In the track tensioner of a small tracked vehicle, a spring pushes a sliding fork forward through an M16 threaded rod. This piece joins the rod to the fork. It sits at the rear end between the fork's two plates, which are 37 mm apart and 40 mm high, with the rod on their centre line; a thin nut locks the rod against its rear face. Upper and lower plate edges slide in guides, so nothing may stand out beyond them. The rod carries 1.6 kN all the time and up to 6.6 kN when the track is jammed by a stone. It gets muddy, and 80 are used a year.

A plain block does this: 37 mm wide to fill the fork, 30 mm high and 20 mm thick, sawn from S355 flat bar and tapped M16 straight through. No lathe or mill work is needed.

The height leaves at least 5 mm of plate above and below, so the weld beads lie inside the sliding edges. The thickness gives the rod 20 mm of thread, against 14.8 in a standard M16 nut, which makes up for a steel softer than a nut's. S355 welds to the fork's plates without special care. The thread is masked when the fork is painted, and the flat rear face gives the lock nut its seat.

CAD program (CadQuery, mm):

```python
"""Push block."""

import cadquery as cq

GAP, PLATE = 50, 6
FORK_PLAY = 1
BLOCK_T = 20
BLOCK_H = 30
FORK_GAP = GAP - FORK_PLAY - 2 * PLATE

result = (
    cq.Workplane("XY")
    .rect(FORK_GAP, BLOCK_H)
    .circle(16 / 2)
    .extrude(BLOCK_T)
)
```
